- The front half-ring of a round floor robot: it meets furniture at 0.3 m/s with 0.13 J.
- Datum: vertical axis A, 3 mm ahead of the robot's centre; heights from the floor.
- It moves 4 mm rearward and swings 1 degree about a peg 148.5 mm ahead of A.
- It hangs on the fixed shell: a ledge at 72 mm, and on it a rib to 75 mm whose inner face is 143 mm from A at the nose and 146.3 mm at the sides.
- Inside the rib stands a fixed disc, radius 138 mm, centred 3 mm behind A. The rear shell starts 12 mm behind A, and a 5 mm radius fills the corner between it and the disc.
- Two levers push it outward, 48 degrees either side of the nose, 66.5 mm up.
- A 2 mm window, inner radius 157.8 mm, height 35.5 to 64 mm, ends 33 mm ahead of A. Eyes look through at 0, 33 and 66 degrees each side, 50 mm up.
- A strip screws on below, top face at 22 mm: four 2.4 mm holes, radius 154.4 mm, at 20 and 60 degrees each side.
- 60,000 a year.

It must take knocks, hang without visible screws and let the eyes see out. ABS is tough enough, and one moulding can hold all of it.

The wall is about 3 mm thick. A lip runs inward over the rib and ends in a hook, 141 to 143 mm in radius, that drops behind it. The hook's outer face rests on the rib at the nose, which is the outward stop, and its foot rides 0.1 mm above the ledge. The lip starts 6 mm from the disc at the nose, so 2 mm remain after the 4 mm stroke. The ends stop 5 mm behind A, 7 mm from the rear shell, and keep about 3 mm in a straight stroke. A hit on a corner adds the swing: 157 mm x sin 1 degree is 2.7 mm more at that end, 6.7 mm in all, which leaves 0.3 mm. Ends 6 mm behind A would be up to 0.7 mm too long and strike the rear shell. So would the strip's: its designer is asked to cut them back by 1 mm, to 5 mm behind A.

A rebate sinks the window into the wall and leaves about 1.5 mm behind it. Three openings, 38.5 to 61 mm high, clear the eyes. Four bosses below them take the strip's screws. The hook has gaps straight behind these bosses, toward the tail, because the steel that shapes their tops must leave toward the tail.

The part in build123d (millimetres):

```python
"""Bumper."""

import math
from functools import cache
from build123d import *

WALL, DRAFT = 2, 0.7
SLOPE = math.tan(math.radians(DRAFT))
SIDES = (1, -1)
SMALL_PILOT = 1.7
TOP = 79
LEDGE_Z = 70
LID_TOP = 78.5
BUMPER_R = 159
BUMPER_IN = 156.5
BUMPER_Z = 22
BUMPER_END = 5  # a hit on a corner brings that end 6.7 back, and the rear shell starts at 12
LIP_R = 141
HOOK_R = 143
GLASS_Z = (35.5, 64)
GLASS_END = -33
GLASS_SEAT = 157.75
SILL_Z, STRIP_SCREW_R, STRIP_SCREWS, HOOK_END = 38.5, 154.4, (120, 160, 200, 240), -27
FLOOR = 13


def path(*steps):
    """A closed outline: a point ends a line, a pair of points (on the way, end) an arc."""
    edges, here = [], steps[0]
    for step in (*steps[1:], steps[0]):
        if isinstance(step[0], tuple):
            edges.append(Edge.make_three_point_arc(here, *step))
            here = step[1]
        elif math.dist(here, step) > 1e-6:
            edges.append(Edge.make_line(here, step))
            here = step
    return Face(Wire(edges))


def rect(x0, x1, y0, y1, r=0):
    (x0, x1), (y0, y1) = sorted((x0, x1)), sorted((y0, y1))
    face = path((x0, y0), (x1, y0), (x1, y1), (x0, y1))
    return face.fillet_2d(r, face.vertices()) if r else face


def centred(width, depth, r=0, at=(0, 0)):
    return rect(at[0] - width / 2, at[0] + width / 2, at[1] - depth / 2, at[1] + depth / 2, r)


def gusset(x, y, dx, dy):
    """What a fillet adds to a square corner at (x, y), reaching dx and dy from it."""
    bulge = 1 - math.sqrt(0.5)
    return path((x - dx / 5, y - dy / 5), (x + dx, y - dy / 5), (x + dx, y), ((x + dx * bulge, y + dy * bulge), (x, y + dy)), (x - dx / 5, y + dy))


def drafted(outline, start, end, angle=DRAFT, along="Z"):
    """The outline at start, narrowing by angle toward end. Along X it is drawn in (y, z), along Y in (x, z)."""
    if along == "Y":
        start, end = -start, -end
    solid = Solid.extrude(Pos(0, 0, start) * outline.faces()[0], (0, 0, end - start))
    if angle:
        sides = [face for face in solid.faces() if abs(face.normal_at().Z) < 0.5]
        solid = solid.draft(sides, Plane((0, 0, start), z_dir=(0, 0, end - start)), angle)
    return {"X": Plane.YZ, "Y": Plane.XZ, "Z": Plane.XY}[along].location * solid


def prism(outline, start, end, along="Z"):
    return drafted(outline, start, end, 0, along)


def post(d, root, tip, at=(0, 0)):
    """A drafted boss or core pin, d across at its tip."""
    return Pos(*at) * turned((0, root), (d / 2 + SLOPE * abs(tip - root), root), (d / 2, tip), (0, tip))


def pilot(d, mouth, end, at=(0, 0)):
    """A cored hole for a tapping screw, d across at its mouth."""
    return post(d - 2 * SLOPE * abs(end - mouth), mouth, end, at)


def turned(*profile, bearings=None):
    """A profile of (r, z) turned about z, all round or between two bearings."""
    return spun(path(*profile), *bearings or ())


def spun(face, first=0, last=360):
    return Rot(0, 0, 90 - last) * Solid.revolve(Plane.XZ * face, last - first, Axis.Z)


def ring(r0, r1, z0, z1, bearings=None):
    return turned((r0, z0), (r1, z0), (r1, z1), (r0, z1), bearings=bearings)


def cut(*solids):
    add(solids, mode=Mode.SUBTRACT)


def keep(solid):
    add(solid, mode=Mode.INTERSECT)


def facing(bearing, about=(0, 0)):
    """A frame whose y points outward on that bearing."""
    return Pos(*about) * Rot(0, 0, -bearing)


def lean(z, base=FLOOR):
    """How far a drafted wall has leant at z."""
    return SLOPE * (z - base)


def bumper_ends():
    return drafted(rect(-200, 200, -200, BUMPER_END), BUMPER_Z, TOP + 1)


def glass_outline(grow=0):
    return rect(-200, GLASS_END + grow, GLASS_Z[0] - grow, GLASS_Z[1] + grow, 5 + grow)


def glass_rebate(reach=165):
    return ring(GLASS_SEAT, reach, 0, TOP) & prism(glass_outline(0.15), -reach, reach, "X")


def bumper_openings(reach=165):
    """The openings behind the window band: in the nose, on the left, on the right."""
    z = SILL_Z, GLASS_Z[1] - 3
    return [prism(rect(-104, 104, *z), -110, -reach, "Y"), *[prism(rect(-104, GLASS_END - 4, *z), s * 112, s * reach, "X") for s in SIDES]]


def bumper_room():
    low, hook = BUMPER_Z - 1, LEDGE_Z + WALL + 0.1
    return turned((0, low), (BUMPER_IN, low), (BUMPER_IN - lean(73.5, low), 73.5), (BUMPER_IN - 2, 75.1), (HOOK_R, 76.3), (HOOK_R - 0.1, hook), (0, hook))


def under_lip():
    return turned((0, SILL_Z), (BUMPER_IN - lean(SILL_Z, BUMPER_Z - 1), SILL_Z), (BUMPER_IN - lean(73.5, BUMPER_Z - 1), 73.5), (BUMPER_IN - 2, 75.1), (HOOK_R, 76.3), (LIP_R - 1, 76.6), (0, 76.6))


def over_bosses():
    """The way out, toward the tail, for the steel over the screw bosses; it leaves gaps in the hook."""
    return [under_lip() & drafted(centred(11, 100, 0, (STRIP_SCREW_R * math.sin(math.radians(a)), 50)), 40, -170, 0.5, "Y") for a in STRIP_SCREWS]


def hook_ends():
    """The outer gaps cross the hook at a slant."""
    x = STRIP_SCREW_R * math.sin(math.radians(STRIP_SCREWS[0]))
    return [under_lip() & drafted(rect(s * x, s * LIP_R, HOOK_END - 10, HOOK_END), SILL_Z, TOP) for s in SIDES]


@cache
def make_bumper():
    with BuildPart() as bumper:
        add(turned((LIP_R - 0.1, BUMPER_Z), (BUMPER_R + lean(74, BUMPER_Z), BUMPER_Z), (BUMPER_R, 74), ((BUMPER_R - 0.8, 76), (BUMPER_R - 2.8, 77)), (LIP_R + 0.5, LID_TOP), (LIP_R, LID_TOP - 0.5), (LIP_R - 0.1, 72)))
        keep(bumper_ends())
        cut(bumper_room(), *over_bosses(), *hook_ends(), *[prism(gusset(s * (LIP_R - 0.3), BUMPER_END - 0.5, s * 4, -4), LEDGE_Z, TOP) for s in SIDES])
        add([facing(a) * drafted(path((-2.4, BUMPER_IN + 0.5), (-2.4, STRIP_SCREW_R), ((0, STRIP_SCREW_R - 2.4), (2.4, STRIP_SCREW_R)), (2.4, BUMPER_IN + 0.5)), SILL_Z, BUMPER_Z) for a in STRIP_SCREWS])
        cut(glass_rebate(), *bumper_openings(), *[facing(a) * pilot(SMALL_PILOT, BUMPER_Z, SILL_Z - 3, (0, STRIP_SCREW_R)) for a in STRIP_SCREWS])
    return bumper.part


result = make_bumper()
```
